Close the gearbox of a robot's shoulder and carry its motor. The datum is the joint face on the gearbox's axis, z outward, x toward the motor.

- Frame: M8 threads, twelve at radius 147 from 42.5° in steps of 25°, and two at (255, ±75). Two 8 mm locating pins at (178, ±98).
- Motor at (255, 0): face at z 14, 80 mm pilot, four M8 on a 146 circle.
- Gears and pins inside reach z −1.5.
- Grease is filled through an M10 x 1 plug.

The motor weighs under 10 kg, and its pinion pushes with 1.3 kN. The gearbox must stay greasetight in spray.

The same raw part, machined further, will also carry a water-coil drum: seat at z 32, four M6 on a 58 circle. We need 60 of the plain cover a year and as many with the drum seat.

Two covers from one raw part make 120 a year, which pays for a sand-casting pattern but not for a die. A356 casts tight and keeps weight off the arm.

The outline is drawn round two circles, 164 in radius over the gears and 87 at the motor. The flange is 17 thick, and is milled down to 14 round the motor; that is the motor's face, and gives the M8 screws 14 mm of thread. Over the gears it rises into a dome 34 high. The dome gives the drum its seat at 32. Inside it is hollow to 21, which leaves a wall of about 13, and 11 mm of thread for the drum's screws after machining.

The twelve screws stand under the dome's edge, so each has a pocket milled down to z 14. The two pin holes set the motor's centre distance. The walls have 3° of draft. The joint face, motor seat and bores are machined, and the cover is painted. Two of the motor's threads and all four of the drum's run through into the grease, and would leak if the screws went in dry. So all screws go in with threadlocker, and the joint face and the motor's face get liquid gasket.

CAD program (build123d, mm):

```python
"""Gear cover. The joint face, z 0 in the brief, lies at z = 100 here; x and y are the same."""

import math
from typing import NamedTuple
from build123d import *

CUT = Mode.SUBTRACT
FOOT = (Align.CENTER, Align.CENTER, Align.MIN)
CENTRE = [(0, 0)]
PITCH = {3: 0.5, 4: 0.7, 5: 0.8, 6: 1, 8: 1.25, 10: 1.5, 12: 1.75, 16: 2}  # ISO 261
CLEARANCE = {3: 3.4, 4: 4.5, 5: 5.5, 6: 6.6, 8: 9, 10: 11, 12: 13.5, 16: 17.5}  # ISO 273
HEAD = {3: (5.5, 2.5), 4: (7, 3), 5: (8.5, 4), 6: (10, 5), 8: (13, 6), 10: (16, 8), 12: (18, 10), 16: (24, 14)}  # ISO 4762: head and key
LEAD_IN = 0.5
STOCK, DRAFT = 3, 1.5  # on castings


class Screws(NamedTuple):
    """A pattern of cap screws: where their heads bear (z points out), and how much they clamp before the thread begins."""
    d: int
    length: int
    under: Location
    points: list
    grip: float

    def on(self, place):
        return self._replace(under=place * self.under)


class Dowels(NamedTuple):
    """A round pin and a diamond pin: the joint face (z points to the piece that is set on them), and how deep they are pressed in under it."""
    d: int
    length: int
    face: Location
    points: list
    sunk: float

    def on(self, place):
        return self._replace(face=place * self.face)


def polar(r, angle, centre=(0, 0)):
    return centre[0] + r * math.cos(math.radians(angle)), centre[1] + r * math.sin(math.radians(angle))


def ring(d, count, first=0):
    return [polar(d / 2, first + 360 * k / count) for k in range(count)]


def up(z):
    return Pos(0, 0, z)


MODULE = 2
PINION_TEETH = 20
IDLER_TEETH = 77
WHEEL_TEETH = 81
IDLER_X = MODULE * (WHEEL_TEETH + IDLER_TEETH) / 2
MOTOR_X = IDLER_X + MODULE * (IDLER_TEETH + PINION_TEETH) / 2
BOX_FACE = 100
MOTOR_SEAT = 114
GREASE_AT, GREASE_PLUG = (170, 45), (10, 8)  # filling hole M10 x 1
MOTOR_PILOT = 80
MOTOR_SCREWS = Screws(8, 25, up(12), ring(146, 4, 45), 12)
MOTOR_AT = Pos(MOTOR_X, 0, MOTOR_SEAT)
COVER_PLAN, COVER_DOME = [(0, 0, 164), (MOTOR_X, 0, 87)], [(0, 110), (161, 110), (157, 124), (132, 130), (66, 134), (0, 134)]
COVER_HOLLOW = [(0, 90), (124, 90), (118, 117), (60, 121), (0, 121)]
COVER_SCREWS = Screws(8, 35, up(MOTOR_SEAT), [polar(147, 42.5 + 25 * k) for k in range(12)] + [(MOTOR_X, 75), (MOTOR_X, -75)], MOTOR_SEAT - BOX_FACE)
COVER_DOWELS = Dowels(8, 24, up(BOX_FACE), [(178, 98), (178, -98)], 12)


def disc(d, z0, z1, on=Plane.XY, at=CENTRE, mode=Mode.ADD):
    with Locations(on), Locations(*[(x, y, min(z0, z1)) for x, y in at]):
        Cylinder(d / 2, abs(z1 - z0), align=FOOT, mode=mode)


def hole(d, z0, z1, on=Plane.XY, at=CENTRE):
    disc(d, z0, z1, on, at, CUT)


def block(x0, x1, y0, y1, z0, z1, on=Plane.XY, mode=Mode.ADD):
    with Locations(on), Locations((min(x0, x1), min(y0, y1), min(z0, z1))):
        Box(abs(x1 - x0), abs(y1 - y0), abs(z1 - z0), align=Align.MIN, mode=mode)


def turned(half, on=Plane.XY, mode=Mode.ADD):
    place = Location(on)
    with BuildSketch(Plane(place * Location(Plane.XZ))) as section:
        with BuildLine():
            Polyline(*half, close=True)
        make_face()
    revolve(section.sketch, Axis(Plane(place).origin, Plane(place).z_dir), mode=mode)


def seat(d, mouth, floor, on=Plane.XY):
    """A bore with its lead-in."""
    r, out = d / 2, math.copysign(LEAD_IN, mouth - floor)
    turned([(0, floor), (r, floor), (r, mouth - out), (r + LEAD_IN, mouth), (0, mouth)], on, CUT)


def belt(circles, grow=0):
    """The outline drawn tight round circles (x, y, radius)."""
    if len(circles) == 1:
        return Face(Wire.make_circle(circles[0][2] + grow, Plane((*circles[0][:2], 0))))
    if sum(a[0] * b[1] - a[1] * b[0] for a, b in zip(circles, circles[1:] + circles[:1])) < -1e-6:
        circles = circles[::-1]
    pairs = list(zip(circles, circles[1:] + circles[:1]))
    normals = [math.degrees(math.atan2(b[1] - a[1], b[0] - a[0]) - math.acos((a[2] - b[2]) / math.dist(a[:2], b[:2]))) for a, b in pairs]
    edges = []
    for (a, b), before, after in zip(pairs, normals[-1:] + normals, normals):
        turn = (after - before) % 360
        edges.append(Edge.make_three_point_arc(*[polar(a[2] + grow, before + turn * f, a) for f in (0, 0.5, 1)]))
        edges.append(Edge.make_line(polar(a[2] + grow, after, a), polar(b[2] + grow, after, b)))
    return Face(Wire(edges))


def mound(circles, z0, z1, on=Plane.XY, draft=DRAFT, edge=0, mode=Mode.ADD):
    """A boss or wall that leaves the sand: it narrows from z0 to z1, where its edge is rounded."""
    with BuildPart() as boss:
        extrude(belt(circles), abs(z1 - z0), dir=(0, 0, 1), taper=draft)
        if edge:
            fillet(boss.faces().sort_by(Axis.Z)[-1].edges(), edge)
        if z1 < z0:
            mirror(about=Plane.XY, mode=Mode.REPLACE)
    add(Location(on) * up(z0) * boss.part, mode=mode)


def clear(screws, sunk=0):
    hole(CLEARANCE[screws.d], 0, -screws.grip, screws.under, screws.points)
    if sunk:
        hole(counterbore(screws.d), 0, sunk, screws.under, screws.points)


def counterbore(d):
    return math.ceil(HEAD[d][0] + (1 if d < 8 else 2))


def tapped(screws, through=0):
    end = screws.grip + through if through else screws.length + math.ceil(2 * PITCH[screws.d])
    hole(screws.d, 0.5 - screws.grip, -end, screws.under, screws.points)
    if not through:
        hole(round(screws.d - PITCH[screws.d] + 0.01, 1), -end, -end - math.ceil(2 * PITCH[screws.d]), screws.under, screws.points)


def lathe_piece(half):
    with BuildPart() as piece:
        turned(half)
    return piece.part


def motor_seat(box):
    seat(MOTOR_PILOT, MOTOR_SEAT, BOX_FACE - 1, box * Pos(MOTOR_X, 0))
    tapped(MOTOR_SCREWS.on(box * MOTOR_AT), through=MOTOR_SEAT - BOX_FACE + 1)
    hole(GREASE_PLUG[0], BOX_FACE, MOTOR_SEAT + 2 * STOCK, box, [GREASE_AT])


def cover_casting():
    with BuildPart() as cover:
        mound(COVER_PLAN, BOX_FACE - STOCK, MOTOR_SEAT + STOCK, draft=3, edge=4)
        turned(COVER_DOME)
    return cover.part


def cover_room():
    return lathe_piece(COVER_HOLLOW)


with BuildPart() as cover:
    add(cover_casting())
    add(cover_room(), mode=CUT)
    block(-200, 400, -200, 200, BOX_FACE - 10, BOX_FACE, mode=CUT)
    hole(178, MOTOR_SEAT, MOTOR_SEAT + 2 * STOCK, at=[(MOTOR_X, 0)])
    motor_seat(Location())
    clear(COVER_SCREWS, sunk=20)
    hole(COVER_DOWELS.d, BOX_FACE, MOTOR_SEAT + STOCK, at=COVER_DOWELS.points)

result = cover.part
```
